This is the outer skin of the lower half of a hard guitar case, 20,000 a year, which meets knocks, splashes and -20 to 60 °C. From the parting plane and the case's middle, its edge enters a metal rim's slot (its floor 4.2 mm down, 2.6 mm wide and 1.4 mm inside a 1080 x 380 mm outline with 85 mm corners, its mouth 10.5 mm down), and the lining needs 62 mm of depth. Rivets of 4 mm hold latches in front (pairs 35 apart at -418, -58 and 418, minus being towards the headstock end, 28 down), a handle pulling 350 N outwards (31, 69, 147 and 185, 17 down, all four through a 240 x 30 x 1.5 mm steel strip against the wall's inner face), hinges behind (pairs 38 apart at -405, 0 and 405, 22 down), feet behind (±368, 40 down) and a ribbon on the headstock end (62 towards the hinges, 31 down); the hanging handle reaches 67.6 mm down and must clear the table.

A tray over a metre long, 20,000 times a year, suits vacuum forming: the tool is one-sided and far cheaper than an injection mould. Grained ABS forms well and takes knocks in the cold.

The wall is drawn at 2.3 mm, which fits the 2.6 mm slot. Forming stretches the sheet to about 1.4 times its area, so it must start at about 3.2 mm, and the wall won't come out even: the first trays have to be measured at the trimmed edge, which must stay under 2.6 mm. All sides lean 3 degrees to release from the tool, and the bottom edge has a 15 mm radius so that the sheet isn't drawn too thin there. The tray is 65 mm deep outside, which leaves 62.7 mm for the lining.

A plain bottom would let the handle touch the table, since it hangs to 67.6 mm. Two skids, 860 x 50 mm and 7 mm high, lift the case to 72 mm and clear it by 4 mm. They also stiffen the broad face. Their sides slope 40 degrees, so they form without undercut.

The edge is trimmed 4.2 mm below the parting plane, where it bottoms in the slot. The 19 rivet holes are 4.2 mm and are drilled in a jig after forming.

CAD program (FreeCAD, mm):

```python
"""Base shell."""

import FreeCAD as App
import Part
from FreeCAD import Vector
from math import cos, radians, sin, tan

FRONT, BACK, HEAD_END = 0, 180, -90
LENGTH, WIDTH, CORNER = 1080, 380, 85
DEPTH = 65  # "deep" is measured from the parting plane
WALL, DRAFT, SHELL_R = 2.3, 3, 15
RIB_L, RIB_W, RIB_H, RIB_X = 860, 50, 7, 132  # two skids stiffen the broad face
HOLE_D = 4.2
SKIN = 1.2
SLOT_DEEP = 4.2
LATCH_Y = (-418, -58, 418)
EAR_PITCH = 35
EAR_DEEP = 28
HINGE_Y = (-405, 0, 405)
HINGE_PITCH = 38
HINGE_DEEP = 22
HANDLE_Y = 108
HANDLE_PITCH = 116
MOUNT_PITCH = 38
MOUNT_DEEP = 17
FOOT_Y = (-368, 368)
FOOT_DEEP = 40
RIBBON_X = -62
RIBBON_DEEP = 31


def wall(side):
    """A placement on the shell's outer wall: Z points out of it and Y toward the rim."""
    x, y = cos(radians(side)), sin(radians(side))
    reach = (LENGTH if side == HEAD_END else WIDTH) / 2 - SKIN
    tilt = radians(DRAFT)
    x_dir = Vector(-y, x, 0)
    normal = Vector(x * cos(tilt), y * cos(tilt), -sin(tilt))
    return App.Placement(
        Vector(reach * x, reach * y, 0),
        App.Rotation(x_dir, normal.cross(x_dir), normal, "ZXY"),
    )


def pair(along, pitch):
    return [along + s * pitch / 2 for s in (-1, 1)]


def rivet_holes():
    """For each kind of fitting, the side its rivets are on and their places on that wall."""
    return {
        "latch": (FRONT, [(p, -EAR_DEEP) for y in LATCH_Y for p in pair(y, EAR_PITCH)]),
        "hinge": (BACK, [(p, -HINGE_DEEP) for y in HINGE_Y for p in pair(y, HINGE_PITCH)]),
        "ribbon": (HEAD_END, [(RIBBON_X, -RIBBON_DEEP)]),
        "foot": (BACK, [(y, -FOOT_DEEP) for y in FOOT_Y]),
        "mount": (FRONT, [(p, -MOUNT_DEEP) for m in pair(HANDLE_Y, HANDLE_PITCH) for p in pair(m, MOUNT_PITCH)]),
    }


def tapered(x, y, radius, height, taper):
    """A round-cornered block that narrows upward, its corners centred at (+-x, +-y).

    With x = 0 it is a slot with round ends.
    """
    top = radius - height * tan(radians(taper))
    section = Part.makePolygon([
        Vector(-x - radius, -y, 0),
        Vector(x + radius, -y, 0),
        Vector(x + top, -y, height),
        Vector(-x - top, -y, height),
        Vector(-x - radius, -y, 0),
    ])
    parts = [Part.Face(section).extrude(Vector(0, 2 * y, 0))]
    if x:
        section = Part.makePolygon([
            Vector(-x, -y - radius, 0),
            Vector(-x, y + radius, 0),
            Vector(-x, y + top, height),
            Vector(-x, -y - top, height),
            Vector(-x, -y - radius, 0),
        ])
        parts.append(Part.Face(section).extrude(Vector(2 * x, 0, 0)))
        corners = [(x, y, 0), (-x, y, 90), (-x, -y, 180), (x, -y, 270)]
    else:
        corners = [(0, y, 0), (0, -y, 180)]
    for cx, cy, turn in corners:
        cone = Part.makeCone(radius, top, height, Vector(0, 0, 0), Vector(0, 0, 1), 360 / len(corners))
        cone.rotate(Vector(0, 0, 0), Vector(0, 0, 1), turn)
        cone.translate(Vector(cx, cy, 0))
        parts.append(cone)
    return parts[0].multiFuse(parts[1:]).removeSplitter()


def edges_at(shape, z):
    """The edges that lie at height z."""
    return [e for e in shape.Edges if all(abs(v.Z - z) < 0.01 for v in e.Vertexes)]


def shell_form(under):
    """The solid within a shell's outer face, or within its inner face if under is the wall."""
    inset, deep = SKIN + under, DEPTH - under
    form = tapered(WIDTH / 2 - CORNER, LENGTH / 2 - CORNER, CORNER - inset, deep, DRAFT)
    form = form.makeFillet(SHELL_R - under, edges_at(form, deep))

    skid = tapered(0, (RIB_L - RIB_W) / 2, (RIB_W - under) / 2, RIB_H, 40)
    skids = [skid.translated(Vector(x, 0, deep)) for x in (-RIB_X, RIB_X)]
    form = form.multiFuse(skids).removeSplitter()
    form = form.makeFillet(7 - under, edges_at(form, deep + RIB_H))

    x, y = RIB_X + RIB_W / 2 + 1, RIB_L / 2 + 1
    skid_feet = [
        e for e in edges_at(form, deep)
        if abs(e.CenterOfMass.x) < x and abs(e.CenterOfMass.y) < y
    ]
    return form.makeFillet(4 + under, skid_feet)


rim = Part.makeBox(2 * WIDTH, 2 * LENGTH, SLOT_DEEP, Vector(-WIDTH, -LENGTH, 0))
blank = shell_form(0).cut(shell_form(WALL)).cut(rim)

# The form is drawn rim down; the base is turned rim up.
shell = blank.mirror(Vector(0, 0, 0), Vector(0, 0, 1))
holes = []
for side, places in rivet_holes().values():
    plane = wall(side)
    out = plane.Rotation.multVec(Vector(0, 0, 1))
    for along, up in places:
        start = plane.multVec(Vector(along, up, -2 * WALL))
        holes.append(Part.makeCylinder(HOLE_D / 2, 4 * WALL, start, out))
shell = shell.cut(holes)

result = shell
Part.show(result)
```
